Background: a small conveyor in a food machine is tightened from outside, through the front of its painted sheet steel base.

- An M6 stud comes out square through the front sheet, which is 1.5 mm thick. Datum: the stud's axis at the sheet's outer face.
- A round nut draws the stud forward. Its sleeve is 10 mm in diameter and 20 mm long, and a 12 mm shoulder stands in front of it.
- The part gives that shoulder a seat and keeps the sleeve's rear end clear of the sheet.
- The belt pulls the nut rearward with up to 100 N.
- The sheet is whole from 19 mm above the axis to 28 mm below it.
- It is wiped daily with a wet cloth.
- 200 a year.

The nut needs a stiff face about one sleeve length in front of the base. A bent angle does that with one cut and one fold. I make it of 2.5 mm DC01, the same steel as the base, so that it can be welded on and painted with it.

The front face stands 23 mm out, which leaves 3 mm between the 20 mm sleeve and the sheet. The hole is 10.5 mm: the sleeve turns freely, and the 12 mm shoulder still bears all round.

The top leg lies 15 mm above the axis and is welded along its rear edge. With 100 N acting 13.75 mm below the leg's middle, a width of 30 mm, less its broken edges, gives 1,375 / 30.8 = 45 MPa, which mild steel carries easily. The front leg is 26 mm high overall, so the whole bracket stays on the sound part of the sheet.

The bracket is wiped by hand, and 23 mm out from the base sharp cut edges and square lower corners would cut fingers and catch the cloth. So the front leg's two lower corners are rounded to 5 mm, and the outer cut edges of both legs are broken by 0.5 mm on both faces, as fingers reach behind the front leg too. Only the welded edge stays as cut, and that of the hole, which the nut fills. The corners come with the cut, and the edges are broken before the fold.

CAD program (FreeCAD, mm):

```python
"""Tension bracket. The origin lies 15 mm above the stud's axis, at the sheet's outer face; z runs up, and -y to the front."""

import math
import FreeCAD as App
import Part
from FreeCAD import Vector

AFT = Vector(0, 1, 0)
CLEAR = {3: 3.4, 4: 4.5, 5: 5.5, 6: 6.6, 8: 9.0, 10: 10.5}
BRACKET_W, BRACKET_T, BRACKET_OUT, BRACKET_Z = 30, 2.5, 23, (96, 122)
BRACKET_CORNER, BRACKET_BREAK = 5, 0.5  # hands wipe round it
IDLER_Z = 107
TENSION_SLEEVE = (10, 20)


def at(y, z):
    """A point of the section, on the bracket's left side."""
    return Vector(-BRACKET_W / 2, y, z)


def on(q, angle):
    """A point of the bend, at radius q about its axis."""
    a = math.radians(angle)
    return at(bend - BRACKET_OUT - q * math.sin(a), q * math.cos(a) - bend)


bend = 2 * BRACKET_T
r = BRACKET_T
low = BRACKET_Z[0] - BRACKET_Z[1]

section = Part.Wire([
    Part.makeLine(at(0, 0), on(bend, 0)),
    Part.Arc(on(bend, 0), on(bend, 45), on(bend, 90)).toShape(),
    Part.makeLine(on(bend, 90), at(-BRACKET_OUT, low)),
    Part.makeLine(at(-BRACKET_OUT, low), at(BRACKET_T - BRACKET_OUT, low)),
    Part.makeLine(at(BRACKET_T - BRACKET_OUT, low), on(r, 90)),
    Part.Arc(on(r, 90), on(r, 45), on(r, 0)).toShape(),
    Part.makeLine(on(r, 0), at(0, -BRACKET_T)),
    Part.makeLine(at(0, -BRACKET_T), at(0, 0)),
])
part = Part.Face(section).extrude(Vector(BRACKET_W, 0, 0))

hole = Part.makeCylinder(CLEAR[TENSION_SLEEVE[0]] / 2, BRACKET_T, Vector(0, -BRACKET_OUT, IDLER_Z - BRACKET_Z[1]), AFT)
part = part.cut(hole)

corners = [e for e in part.Edges
           if abs(e.CenterOfMass.z - low) < 0.01 and abs(abs(e.CenterOfMass.x) - BRACKET_W / 2) < 0.01]
part = part.makeFillet(BRACKET_CORNER, corners)

lower = [e for e in part.Edges
         if abs(e.CenterOfMass.z - low) < 0.01 and abs(e.CenterOfMass.x) < 0.01]
part = part.makeChamfer(BRACKET_BREAK, lower)  # from the lower edge it runs on round the corners and up both sides, as far as the weld

result = part
Part.show(result)
```
